The shoulder of a robot arm that works beside people is a cast aluminium elbow with a slanted service opening on its outside corner. This part closes the opening and completes the rounded corner without a step. The cap's rim lies 1 mm above the casting's flat face and is an oval of about 335 x 250 mm in one plane. The corner continues as a ball of 125 mm radius whose centre lies 2 mm behind that plane, running into the two pipes at the oval's ends.

Taking the oval's centre as datum and its long axis as 0°, six M4 threads lie 9 mm inside the rim, measured square to it from its points at 0, 54, 126, 180, 234 and 306°. A foam seal 1.5 mm thick lies between and must end up 1 mm thick. The cap carries no arm load, only knocks and hosing, and comes off for service. The arm is white. Yearly need: 100.

A double-curved shell with a good white surface and screw bosses inside suits injection moulding in ABS, coloured through so that scratches do not show. Only 100 a year is little for a mould, but the shape would otherwise need printing and finishing.

The mould opens square to the oval. Because the ball's centre lies 2 mm behind that plane, even the steepest flanks lean by asin(2/125) = 0.9°, enough to release. The wall is about 3 mm and the dome stands 123 mm high.

Screw heads must not stand out where people touch the arm, so each M4 sits in a recess 8.5 mm wide at its floor, with 1° of draft. The floor is 3.5 mm thick. Bosses keep 3 mm of wall round the recesses, except toward the outside, where the dome's slope cuts it away; at the oval's ends about 1 mm is left at the floor's corner.

At those two ends the recesses are too shallow for the arm's M4 cap screws. The dome slopes there at 45 to 50°, and their heads, 7 mm wide and 4 mm high, would stand 0.7 and 1.3 mm out of it. All six screws are therefore button-head M4 x 12 to ISO 7380, with heads 7.6 mm wide and 2.2 mm high. These stay below the surface: halfway up, a head's rounded edge is 5.8 mm from the rim and 4.6 mm above its plane, where the dome is at least 5.8 mm high.

Under each screw a pad 7.5 mm across stands 1 mm proud and rests on the casting. The pads then stop the cap while the foam stays at 1 mm, but the ABS limits the screws. The 3 N m usual for a steel M4 pulls about 3750 N, or 130 MPa on the pad's 28 mm², and ABS yields near 40 MPa. The screws are tightened to 0.5 N m above their running torque, which gives about 625 N and 22 MPa.

The part in CadQuery (millimetres):

```python
"""Shoulder cap."""

import math
import cadquery as cq

J1_SEAM = 175
J2_SEAM = 170
ROWS = ((0, -6, 125), (J1_SEAM, 0, 120))  # x, y and radius along the leg
RADIUS, BLEND, SLANT, OFFSET = 120, 30, 44, 2
SCREWS = (0, 54, 126, 180, 234, 306)
LEG_INSET, HEEL_STEPS = 0.5, 14  # the inside of links and caps
CAP_WALL, CAP_FLOOR, CAP_RECESS, CAP_SCREW_INSET, CAP_DRAFT = 3, 3.5, 8.5, 9, 1  # the recesses take button-head M4 screws; cap screws would stand out
GASKET = 1
CAP_PAD = 7.5
CLEARANCE = {4: 4.5}
SKIN_STEPS = 6  # surface points from one section, or one rail, to the next


def polar(length, angle):
    return length * math.cos(math.radians(angle)), length * math.sin(math.radians(angle))


def turned(points, plane):
    """Revolves an outline of (radius, z) about a plane's z axis."""
    outline = cq.Plane(plane.origin, plane.xDir, plane.yDir * -1)
    return cq.Workplane(outline).polyline(points).close().revolve(360, (0, 0), (0, 1))


def station(rows, x):
    """Centre, radius and taper of a leg at x."""
    (_, y, radius), (length, y_end, radius_end) = rows
    taper = (radius_end - radius) / length
    return y + (y_end - y) / length * x, radius + taper * x, taper


def off_leg(rows, x, y, z):
    """How far a point lies outside a leg that ends in a ball, and in which direction."""
    t = max(x, 0)
    for _ in range(3):
        centre, _, taper = station(rows, t)
        t = max(x + taper * math.hypot(y - centre, z) / math.sqrt(1 - taper ** 2), 0)
    centre, radius, _ = station(rows, t)
    far = math.hypot(x - t, y - centre, z) or 1e-9
    return far - radius, ((x - t) / far, (y - centre) / far, z / far)


def off_skin(x, y, z):
    """How far a point lies outside the link: its leg and its barrel, blended in the crotch."""
    x0, y0, ball = ROWS[0]
    a, m = off_leg(ROWS, x, y, z)
    b, n = off_leg(((0, 0, ball), (J2_SEAM - y0, 0, RADIUS)), y - y0, x - x0, z)
    blend = BLEND * (1 - m[0] * n[1] - m[1] * n[0] - m[2] * n[2]) + 1e-6
    return min(a, b) - max(blend - abs(a - b), 0) ** 2 / (4 * blend)


def skin_point(centre, way):
    """Where a line from inside reaches the skin."""
    (x, y, z), (i, j, k), low, high = centre.toTuple(), way.toTuple(), 0.0, 8.0
    while off_skin(x + i * high, y + j * high, z + k * high) < 0:
        low, high = high, high + 8
    for _ in range(16):
        t = (low + high) / 2
        low, high = (t, high) if off_skin(x + i * t, y + j * t, z + k * t) < 0 else (low, t)
    return centre + way * low


def section_planes():
    """Centre and inward direction of each section: a fan round the corner, and one at each end."""
    x0, y0, ball = ROWS[0]
    pivot = 1.6 * ball
    fan = [(cq.Vector(x0, y0 + max(J2_SEAM - y0 + 12, pivot + 0.35 * ball), 0), cq.Vector(1, 0, 0))]
    for k in range(-8, 9):
        c, s = polar(1, 45 + 45 * (0.35 * k / 8 + 0.65 * (k / 8) ** 3))
        reach = pivot / (c ** 4 + s ** 4) ** 0.25
        fan.append((cq.Vector(x0 + pivot - reach * c, y0 + pivot - reach * s, 0), cq.Vector(c, s, 0)))
    last = max(J1_SEAM + 12, fan[-1][0].x + 0.35 * ball)
    return fan + [(cq.Vector(last, station(ROWS, last)[0], 0), cq.Vector(0, 1, 0))]


def skin(sections):
    """The outer half of the link's skin round the corner, as a smooth sheet through its sections."""
    ways = [polar(1, 30 + 15 * k) for k in range(24)]
    rings = [[skin_point(centre, inward * c + cq.Vector(0, 0, s)) for c, s in ways] for centre, inward in sections]
    rails = [
        cq.Edge.makeSpline([ring[k] for ring in rings], parameters=[float(i) for i in range(len(rings))])
        for k in range(len(ways))
    ]
    grid = []
    for i in range(SKIN_STEPS, SKIN_STEPS * (len(rings) - 2) + 1):
        points = [rail.positionAt(i / SKIN_STEPS, mode="parameter") for rail in rails]
        ring = cq.Edge.makeSpline(points, periodic=True, parameters=[float(k) for k in range(len(points) + 1)])
        # from straight up (rail 4) round the outside to straight down (rail 16)
        grid.append([
            ring.positionAt(k / SKIN_STEPS, mode="parameter")
            for k in range(4 * SKIN_STEPS, 16 * SKIN_STEPS + 1)
        ])
    return cq.Face.makeSplineApprox(grid, tol=1e-3, minDeg=3, maxDeg=8)


def inner_body(wall):
    """What lies a wall's thickness inside the skin: the leg, and a barrel whose round heel takes in the leg's end."""
    (x, first, ball), (length, last, _) = ROWS
    steps, leg = math.ceil(length / 80), []
    for along in (length * k / steps for k in range(steps + 1)):
        _, radius, taper = station(ROWS, along)
        leg.append(((radius - wall - LEG_INSET) * math.sqrt(1 - taper ** 2), along - taper * (radius - wall)))
    body = turned(
        [(0, leg[0][1]), *leg, (0, leg[-1][1])],
        cq.Plane((0, first, 0), (first - last, length, 0), (length, last - first, 0)),
    )
    lean = math.degrees(math.asin((ball - RADIUS) / (J2_SEAM - first)))
    heel = [polar(ball - wall, lean - (lean + 90) * (k / HEEL_STEPS) ** 1.4) for k in range(HEEL_STEPS - 1, -1, -1)]
    across, along = polar(RADIUS - wall, lean)
    top = J2_SEAM - first + along
    barrel = turned(
        [(0, heel[0][1]), *heel, (across, top), (0, top)],
        cq.Plane((x, first, 0), (1, 0, 0), (0, 1, 0)),
    )
    return body.union(barrel)


def cap_plane():
    """The cap's underside, facing out, with its origin in the middle of the opening and x toward the long leg."""
    x0, y0, _ = ROWS[0]
    c, s = polar(1, SLANT)
    out, along = cq.Vector(-c, -s, 0), cq.Vector(s, -c, 0)
    start = cq.Vector(x0, y0, 0) + out * OFFSET
    return cq.Plane((skin_point(start, along) + skin_point(start, along * -1)) * 0.5, along, out)


def cap_screws(plane):
    """Points on the cap's plane, inset from its rim."""
    points = []
    for angle in SCREWS:
        rim = []
        for e in (-2, 0, 2):
            c, s = polar(1, angle + e)
            reach = skin_point(plane.origin, plane.xDir * c + plane.yDir * s) - plane.origin
            rim.append(cq.Vector(reach.dot(plane.xDir), reach.dot(plane.yDir), 0))
        a, p, b = rim
        p = p + cq.Vector(0, 0, 1).cross(b - a).normalized() * CAP_SCREW_INSET
        points.append((round(p.x, 2), round(p.y, 2)))
    return points


def cones(points, z, radius, height):
    """Drafted posts that widen upward from z."""
    cone = cq.Solid.makeCone(radius, radius + height * math.tan(math.radians(CAP_DRAFT)), height)
    return cq.Workplane("XY", origin=(0, 0, z)).pushPoints(points).eachpoint(lambda loc: cone.moved(loc))


def cap_outside(plane, screws):
    """A cap as a solid dome with its screw recesses, standing on XY."""
    sections = section_planes()
    to_cap = plane.location.inverse
    above = cq.Solid.makeBox(1000, 1000, 500, cq.Vector(-500, -500, 0))
    pieces = above.split(skin(sections).moved(to_cap)).Solids()
    dome = min(pieces, key=lambda piece: piece.Volume())

    # the skin is parted into belts at every second section
    seams = [
        cq.Face.makePlane(400, 400, centre, inward.cross(cq.Vector(0, 0, 1))).moved(to_cap)
        for centre, inward in sections[2:-1:2]
    ]
    belts = [belt.copy() for belt in dome.split(*seams).Solids()]
    dome = cq.Workplane(obj=belts[0].fuse(*belts[1:]).clean())

    pads = cq.Workplane("XY").pushPoints(screws).circle(CAP_PAD / 2).extrude(-GASKET)
    holes = (
        cq.Workplane("XY", origin=(0, 0, CAP_FLOOR))
        .pushPoints(screws)
        .circle(CLEARANCE[4] / 2)
        .extrude(-CAP_FLOOR - GASKET)
    )
    return dome.cut(cones(screws, CAP_FLOOR, CAP_RECESS / 2, 100)).union(pads).cut(holes)


def cap_room(plane, screws):
    """The hollow of a cap, round its screw bosses; it runs 1 below the rim."""
    body = cq.Workplane(obj=inner_body(CAP_WALL).val().moved(plane.location.inverse))
    above = cq.Workplane("XY", origin=(0, 0, -1)).box(1000, 1000, 500, centered=(True, True, False))
    return body.intersect(above).cut(cones(screws, -2, CAP_RECESS / 2 + CAP_WALL, 110))


plane = cap_plane()
screws = cap_screws(plane)

result = cap_outside(plane, screws).cut(cap_room(plane, screws))
```
